Our mobile robot's camera mast stands on a 3 mm deck, right over a wheel well. I need a piece under the deck that takes the mast's four M5 foot screws and leads their pull into the welded aluminium tub. Datum: the deck's underside, midway between side wall and bulkhead, on the mast's centre line. The two walls face each other 55 mm apart, the side wall at x = -27.5. The side wall reaches the deck; the bulkhead's edge ends 12 mm below it. Screws are at x = -17.5 and 3.5, y = ±35. The wheel arch's crown is 37 mm below the deck, and lengthwise there is room from y = -54, where an M3 nut sits under the deck, to 60. A push on the mast pulls one pair of screws up with about 1,100 N and presses the other side down. Nobody can reach underneath with a spanner once the tub is closed. 20 a year.

The pull has to reach two walls 55 mm apart, so I make a channel that fills the gap and is welded to both. It is 5052 like the tub, 3 mm thick, laser-cut with two bends, and coated together with the tub.

The channel is 104 mm long, which puts its legs 15.5 mm beyond the screws, measured to the middle of the sheet. The pull thus reaches a leg over a short lever. The legs are 32 mm deep. That leaves 20 mm of each beside the bulkhead below its low edge, for the weld, and almost 6 mm of air over the wheel arch.

Four 6.4 mm holes take self-clinching M5 nuts, pressed in before welding, so the foot screws go in from above without a spanner below.

The part in build123d (millimetres):

```python
"""Mast seat. Channel from the side wall to the bulkhead: the mast's feet are screwed to it through the deck"""

from build123d import *

HALF = 200  # half width
WALL_T = 2
FLOOR_T = 3
FLOOR_R = 4  # inside bend radius of the 3 mm sheet
BULKHEAD_X = 143
CLINCH = {3: (4.2, 6.3, 1.5), 4: (5.4, 7.9, 2), 5: (6.4, 8.7, 2)}  # self-clinching nuts: hole, body, height
MAST_W = 45
MAST_D = 20
MAST_X, MAST_Y = -HALF + MAST_W / 2, 25  # MAST_Y: its front face
FOOT_BOLT_Y = 25
FOOT_BOLT_PITCH = 21
MAST_SEAT = (104, 32)  # length and depth of the channel under the feet
SIDES = (-1, 1)


def beside(points, t):
    """The line that runs t to the left of the points."""
    p = [Vector(q) for q in points]
    n = [Vector(a.Y - b.Y, b.X - a.X).normalized() for a, b in zip(p, p[1:])]
    far = [p[0] + n[0] * t, *(q + (a + b) * (t / (1 + a.dot(b))) for q, a, b in zip(p[1:], n, n[1:])), p[-1] + n[-1] * t]
    return [(q.X, q.Y) for q in far]


def folded(points, t, r):
    """Section of a folded sheet: one face runs through the points, the metal lies to their left, r is the inside radius."""
    far = beside(points, t)
    with BuildSketch() as section:
        Polygon(*points, *far[::-1], align=None)
        for k in range(1, len(points) - 1):
            a, b, c = (Vector(q) for q in points[k - 1:k + 2])
            inward = (b - a).cross(c - b).Z > 0
            inside = r[k - 1] if isinstance(r, tuple) else r
            fillet(section.vertices().sort_by_distance(b)[0], inside + t * inward)
            fillet(section.vertices().sort_by_distance(Vector(far[k]))[0], inside + t * (not inward))
    return section.sketch


def grid(x, y, centre=(0, 0)):
    return [(centre[0] + i * x / 2, centre[1] + j * y / 2) for i in SIDES for j in SIDES]


MAST_MID = (MAST_X, MAST_Y + MAST_D / 2)
FOOT_SCREWS = grid(FOOT_BOLT_PITCH, MAST_D + 2 * FOOT_BOLT_Y, MAST_MID)
SEAT_X, SEAT_W = -(BULKHEAD_X + HALF - WALL_T) / 2, HALF - WALL_T - BULKHEAD_X

half, deep = MAST_SEAT[0] / 2, MAST_SEAT[1]
with BuildPart() as seat:
    extrude(Plane.YZ * folded([(half, -deep), (half, 0), (-half, 0), (-half, -deep)], FLOOR_T, FLOOR_R), SEAT_W / 2, both=True)
    with Locations(*[(x - SEAT_X, y - MAST_MID[1]) for x, y in FOOT_SCREWS]):
        Hole(CLINCH[5][0] / 2, FLOOR_T)

result = seat.part
```
